Design the upper housing half of a pluggable optical module, 100,000 a year. x runs from the plug end, y from the centreline, z from the cage floor (mm).

- Cage: takes a module 18.35 wide with its top at z = 8.5, to x = 52.4. Its stop meets x = 4.2; its side flaps catch at x = 33.8 and must hold 125 N.
- Lower half: joint at z = 2.25, five M1.6 x 6 screws.
- Card: 1 thick on z = 2.25, located by a 3.3 hole at x = 10.4.
- Heat sources: chips at x = 18, tops z = 4.25; optical boxes, tops z = 6.7. Each has a 1.2 pad, squeezed by a quarter.
- Receptacles: y = ±3.125, z = 5; flanges x = 62.3 to 63.3, then a 0.8 gasket. LC catches at x = 74.
- Release slider: arms in both sides, inner faces at y = ±7.75, but at ±8.75 from x = 40.8 to 61.8.
- Two return springs: 1.8 across, 6.3 long when free and 5.1 fitted, from x = 70.7, y = ±5, z = 0.85.

The cage, card and ports need many accurate faces in thin walls, so this is a zinc die casting, nickel plated over copper. Three slides form the front and sides; the screw holes are drilled and tapped.

The optical boxes set the ceiling at z = 7.6, which leaves 0.9 of metal above, and 0.75 under the label's recess. The chips sit lower, so a pedestal comes down to 5.15 and gives them the same 0.9 pad gap. A 3.2 spigot locates the card and takes one screw.

The flaps catch on square shoulders. This half has 2.4 of shoulder height a side. If a 0.25 strip bears, 62.5 / (2.4 x 0.25) = 104 MPa, about half of zinc's yield. A bevel on the outer edge lets a lifted flap ride over.

The flange slot narrows upward from 12.4 at its flared mouth to 10.6, so flanges and gasket drop in easily and the gasket's rim tightens. Each spring sits in a pocket open below, held by its own preload.

CAD program (CadQuery, mm):

```python
"""Top shell."""

from math import radians, tan
import cadquery as cq

WIDTH, HEIGHT, EDGE_R = 18.35, 8.5, 0.3
STOP_X, RECESS_W, RECESS_Z = 4.2, 16.7, 6.7  # the recess that meets the cage's stop tab
KEYWAY_END, KEYWAY_W = 21.1, 1.6
RELIEF, RELIEF_Y = 1.8, 6.1  # two square windows at the foot of the stop face
SHOULDER_X = STOP_X + 29.6  # the cage's flaps catch here
BEVEL_L, BEVEL_W = 0.7, 0.4  # on the shoulder's outer edge: a lifted flap rides over it
MOUTH_X, HOOD_Z = 7.8, 5.9  # room for the host's connector
CARD_W = 16.4
CARD_T = 1
CARD_Z = 2.25
SEAM_Z, CARD_TOP = CARD_Z, CARD_Z + CARD_T
BLOCK_X, BLOCK_Z, NOSE_X, FRONT_X, EAVES_Z = 68, 9.7, 70, 76.6, 8.3
NOSE_W, NOSE_Z = 13.8, -0.2
ARM_Z, GROOVE_H, TIP_POCKET_X, TIP_POCKET_H = HEIGHT / 2, 6, 31.2, 2.6
LAND = (43.3, 61.3)  # the groove is shallow here and backs the arm
LABEL_L = 33.6
LABEL_W = 16.2
LABEL_R = 1
LABEL_X = 39
LABEL_SEAT = 0.15  # deeper than the film, so that the cage can't catch its edge
DRAFT, FINE_DRAFT, CORNER_R, CHAMFER, FIT, PLAY = 2, 0.6, 0.5, 0.2, 0.05, 0.1
PORT, PORT_PITCH, AXIS_Z = 4.69, 6.25, 5
PORT_YS = (-PORT_PITCH / 2, PORT_PITCH / 2)  # transmit, receive
WINDOW_X, CATCH_X, WINDOW_W, THROAT_W, ROOF_Z, LEAD_IN = 69.6, 74, 4.5, 2.7, 8.65, 0.4
PORT_BACK = CATCH_X - 8.9
LATCH_ROOF_Z, LATCH_ANGLE = 7.85, 21  # the roof rises with the plug's lever
SLEEVE_D = 2.9
WALL = 1
CEILING_Z = 7.6
ROOM_R = 0.8
ROOT_R = 0.4
ROOM_X, CARD_ROOM_W, OPTICS_ROOM_W, OPTICS_ROOM_END = 9.4, 14.4, 12.9, 58
PEDESTAL_L, NOSE_CORE_W, TRACK_GAP = 5.8, 6.4, 0.15
WAIST_W = 9.4
WAIST_L = 3.8
SPIGOT_X = 10.4
SPIGOT_D = 3.2
SPIGOT_Z = 1.7
BOSS_D = 4.6
SCREW_XS = (28.6, 60)
SCREW_Y = 6.5
SCREW_D = 1.6
TAP_DRILL = 1.25
TAP_Z = 6.85
DRILL_Z = 7.4
SCREWS = [(SPIGOT_X, 0, SPIGOT_Z), *[(x, side * SCREW_Y, SEAM_Z) for x in SCREW_XS for side in (-1, 1)]]  # where each enters the top shell
WAIST = (SCREW_XS[0] - WAIST_L / 2, SCREW_XS[0] + WAIST_L / 2)
TONGUE_END = 8.2
CARD_BODY_W = 15.6
CHIP_X = 18
CHIP_H = 1
BOX_TOP = 6.7
NECK_D = 3.2
FLANGE_X = 62.3
FLANGE_T = 1
SLOT_WS = (12, 10.6)
GASKET_T = 0.8
PAD_GAP = CEILING_Z - BOX_TOP
SLOT_END = FLANGE_X + FLANGE_T + GASKET_T
STRIP = 0.4
ARM_OUT = 9.15
ARM_DIP = 1
ARM_IN = ARM_OUT - ARM_DIP - STRIP  # inner face of the sunk stretches
FUNNEL_H = 0.5
FUNNEL_ANGLE = 35
FINGER_X = 70.3
FINGER_W = 1.1
SPRING_D = 1.8
SPRING_L = 5.1
SPRING_X, SPRING_YS, SPRING_Z = FINGER_X + STRIP, (-5, 5), 0.85


def rounded(length, width, r, places=((0, 0),)):
    """A sketch of a rounded rectangle at each place."""
    return cq.Sketch().push(places).rect(length, width).reset().vertices().fillet(r).reset()


def block(x0, x1, width, z0, z1, ys=(0,), r=0, slope=0):
    """A rectangle on z0 at each y, extruded to z1, narrowing by its draft."""
    places = [(0, y) for y in ys]
    plan = cq.Workplane("XY", origin=((x0 + x1) / 2, 0, z0))
    if r:
        plan = plan.placeSketch(rounded(x1 - x0, width, r, places))
    else:
        plan = plan.pushPoints(places).rect(x1 - x0, width)
    return plan.extrude(z1 - z0, taper=slope)


def barrel(x0, x1, d, ys=(0,)):
    """A cylinder on the optical axis."""
    return cq.Workplane("YZ", origin=(x0, 0, 0)).pushPoints([(y, AXIS_Z) for y in ys]).circle(d / 2).extrude(x1 - x0)


def profile(points, width):
    """A side view, extruded to both sides of the middle plane."""
    return cq.Workplane("XZ").polyline(points).close().extrude(width / 2, both=True)


def both_sides(y0, y1):
    """Width and places of a strip from y0 to y1 and of its mirror image."""
    return dict(width=y1 - y0, ys=(-(y0 + y1) / 2, (y0 + y1) / 2))


def waisted(x0, x1, rear_w, front_w):
    """The corners of the rooms, notched for the middle screws' posts."""
    half = [(x0, rear_w / 2), (WAIST[0], rear_w / 2), (WAIST[0], WAIST_W / 2),
            (WAIST[1], WAIST_W / 2), (WAIST[1], front_w / 2), (x1, front_w / 2)]
    return [(x, -y) for x, y in half] + half[::-1]


def room(z):
    """The hollow of a shell, from the seam to z."""
    corners = waisted(ROOM_X, OPTICS_ROOM_END, CARD_ROOM_W, OPTICS_ROOM_W)
    plan = (
        cq.Sketch()
        .polygon(corners + corners[:1])
        .push([(SPIGOT_X, 0)])
        .circle(BOSS_D / 2, mode="s")
        .reset()
        .clean()
        .vertices()
        .fillet(ROOM_R)
        .reset()
    )
    return (
        cq.Workplane("XY", origin=(0, 0, SEAM_Z))
        .placeSketch(plan)
        .extrude(z - SEAM_Z, taper=DRAFT)
        .faces(">Z")
        .edges()
        .fillet(ROOT_R)
    )


def nearest(x, y, z):
    return cq.selectors.NearestToPointSelector((x, y, z))


shell = profile(
    [(0, HOOD_Z), (MOUTH_X - PLAY, HOOD_Z), (MOUTH_X, SEAM_Z), (NOSE_X, SEAM_Z), (NOSE_X + FIT, NOSE_Z), (FRONT_X, NOSE_Z),
     (FRONT_X, BLOCK_Z), (BLOCK_X, BLOCK_Z), (BLOCK_X, HEIGHT), (0, HEIGHT)],
    WIDTH,
)
shell = shell.edges(nearest(BLOCK_X, 0, HEIGHT)).fillet(ROOT_R)
shell = shell.edges("|X or >Z").filter(lambda e: e.Center().z > HEIGHT - FIT).fillet(EDGE_R)

# stop recess and label seat
shell = shell.cut(block(0, STOP_X, RECESS_W, HEIGHT, RECESS_Z))
shell = shell.edges(nearest(STOP_X, 0, RECESS_Z)).fillet(EDGE_R)
shell = shell.cut(block(STOP_X - RELIEF, STOP_X, RELIEF, HEIGHT, HOOD_Z, ys=(-RELIEF_Y, RELIEF_Y)))
shell = shell.cut(
    block(LABEL_X - LABEL_L / 2 - PLAY, LABEL_X + LABEL_L / 2 + PLAY, LABEL_W + 2 * PLAY, HEIGHT, HEIGHT - LABEL_SEAT, r=LABEL_R)
)

# side grooves for the slider and the cheeks of the pull tab
groove_top = ARM_Z + GROOVE_H / 2
for x0, x1, y in (SHOULDER_X, LAND[0], ARM_IN), (*LAND, ARM_IN + ARM_DIP), (LAND[1], NOSE_X, ARM_IN):
    shell = shell.cut(block(x0, x1, z0=SEAM_Z, z1=groove_top, **both_sides(y - PLAY, WIDTH)))
bevel = (
    cq.Workplane("XY", origin=(0, 0, SEAM_Z))
    .polyline([(SHOULDER_X - BEVEL_L, WIDTH / 2), (SHOULDER_X, WIDTH / 2 - BEVEL_W), (SHOULDER_X, WIDTH / 2)])
    .close()
    .extrude(groove_top - SEAM_Z)
)
shell = shell.cut(bevel).cut(bevel.mirror("XZ"))
shell = shell.cut(
    block(TIP_POCKET_X, SHOULDER_X, z0=ARM_Z - TIP_POCKET_H / 2, z1=ARM_Z + TIP_POCKET_H / 2, **both_sides(ARM_IN - PLAY, WIDTH))
)
shell = shell.cut(block(NOSE_X, FRONT_X, z0=NOSE_Z, z1=EAVES_Z, **both_sides(NOSE_W / 2, WIDTH)))

# rooms for the board and the optics, with a heat pedestal over the chips
shell = shell.cut(room(CEILING_Z))
for x, width in (TONGUE_END + 2 * WALL, CARD_W), (WAIST[0], CARD_BODY_W):  # the chips' pads press the board onto the bottom shell
    shell = shell.cut(block(0, x, width + 2 * PLAY, SEAM_Z, CARD_TOP + TRACK_GAP, r=ROOM_R))
shell = shell.cut(block(0, SPIGOT_X + BOSS_D, CARD_ROOM_W - 2 * PLAY, CARD_TOP, CARD_TOP + 2 * TRACK_GAP))
shell = shell.union(
    block(CHIP_X - PEDESTAL_L / 2, CHIP_X + PEDESTAL_L / 2, CARD_W, CEILING_Z, CARD_TOP + CHIP_H + PAD_GAP, slope=DRAFT)
)
shell = shell.edges(
    nearest(CHIP_X - PEDESTAL_L / 2, 0, CEILING_Z) + nearest(CHIP_X + PEDESTAL_L / 2, 0, CEILING_Z)
).fillet(ROOT_R)

# the spigot through the board
spigot = (
    cq.Workplane("XY", origin=(SPIGOT_X, 0, SPIGOT_Z))
    .circle(SPIGOT_D / 2)
    .extrude(CEILING_Z - SPIGOT_Z)
    .faces("<Z")
    .edges()
    .chamfer(CHAMFER)
)
shell = shell.union(spigot)

# keyway, and the wall under it
shell = shell.union(block(MOUTH_X, KEYWAY_END + WALL, 2 * WALL, CEILING_Z, HOOD_Z, ys=[RECESS_W / 2 - KEYWAY_W + PLAY]))
shell = shell.cut(block(0, KEYWAY_END, KEYWAY_W, HEIGHT, RECESS_Z, ys=[(RECESS_W - KEYWAY_W) / 2], r=EDGE_R))

# cradles for the receptacles, and the slot for their flanges and the gasket
for x0, x1, d in (OPTICS_ROOM_END - WALL, FLANGE_X + FLANGE_T, NECK_D), (FLANGE_X + FLANGE_T, PORT_BACK + WALL, SLEEVE_D):
    shell = shell.cut(barrel(x0, x1, d + PLAY, PORT_YS))
    shell = shell.cut(block(x0, x1, d + 3 * PLAY, SEAM_Z, AXIS_Z, ys=PORT_YS, slope=FINE_DRAFT))
slot = (
    cq.Workplane("XY", origin=((FLANGE_X + SLOT_END) / 2, 0, SEAM_Z))
    .placeSketch(
        rounded(SLOT_END - FLANGE_X + 2 * PLAY, SLOT_WS[0], EDGE_R),
        rounded(SLOT_END - FLANGE_X, SLOT_WS[1], EDGE_R).moved(cq.Location(cq.Vector(0, 0, CEILING_Z - SEAM_Z))),
    )
    .loft(ruled=True)
)
shell = shell.cut(slot)
shell = shell.cut(
    block(FLANGE_X - LEAD_IN, SLOT_END + LEAD_IN, SLOT_WS[0] + LEAD_IN, SEAM_Z, SEAM_Z + FUNNEL_H, r=CORNER_R, slope=FUNNEL_ANGLE)
)

# LC ports: open below at the back, where the bottom shell is their floor
shell = shell.cut(block(PORT_BACK - FIT, NOSE_X, PORT + FIT, SEAM_Z, AXIS_Z + PORT / 2, ys=PORT_YS, slope=FINE_DRAFT))
latch = profile(
    [(PORT_BACK, AXIS_Z), (NOSE_X, AXIS_Z), (NOSE_X, LATCH_ROOF_Z + (NOSE_X - BLOCK_X) * tan(radians(LATCH_ANGLE))),
     (BLOCK_X, LATCH_ROOF_Z), (PORT_BACK, LATCH_ROOF_Z)],
    THROAT_W,
)
for y in PORT_YS:
    shell = shell.cut(latch.translate((0, y, 0)))
ports = (
    cq.Workplane("YZ", origin=(FRONT_X, 0, 0))
    .placeSketch(rounded(PORT + PLAY, PORT + PLAY, ROOT_R, [(y, AXIS_Z) for y in PORT_YS]))
    .extrude(WINDOW_X - FRONT_X, taper=FINE_DRAFT)
)
shell = shell.cut(ports)

# the plug's ears pass under the roof and rise into the window
shell = shell.cut(block(WINDOW_X, CATCH_X, WINDOW_W, BLOCK_Z, AXIS_Z, ys=PORT_YS, r=EDGE_R))
shell = shell.cut(block(CATCH_X, FRONT_X, THROAT_W, BLOCK_Z, AXIS_Z, ys=PORT_YS))
ears = profile(
    [(CATCH_X - CORNER_R, AXIS_Z), (FRONT_X, AXIS_Z), (FRONT_X, ROOF_Z + LEAD_IN), (CATCH_X + WALL, ROOF_Z), (CATCH_X - CORNER_R, ROOF_Z)],
    WINDOW_W,
)
for y in PORT_YS:
    shell = shell.cut(ears.translate((0, y, 0)))

# each spring holds itself between the ends of its pocket, and the slider's finger enters through a slot behind it
for x, width in (SPRING_X - FIT, SPRING_D), (NOSE_X - WALL, FINGER_W):
    shell = shell.cut(
        block(x, SPRING_X + SPRING_L, width + 2 * PLAY, NOSE_Z, SPRING_Z + SPRING_D / 2 + PLAY, ys=SPRING_YS, slope=FINE_DRAFT)
    )

# the core between them is open to the rear, and clears the stub of the bottom shell's gate
shell = shell.cut(block(NOSE_X - WALL, FRONT_X - WALL, NOSE_CORE_W, NOSE_Z, SPRING_Z + SPRING_D / 2, r=ROOM_R, slope=DRAFT))

for x, y, z in SCREWS:
    for d, top in (SCREW_D, TAP_Z), (TAP_DRILL, DRILL_Z):
        shell = shell.cut(cq.Workplane("XY", origin=(x, y, z)).circle(d / 2).extrude(top - z))

result = shell
```
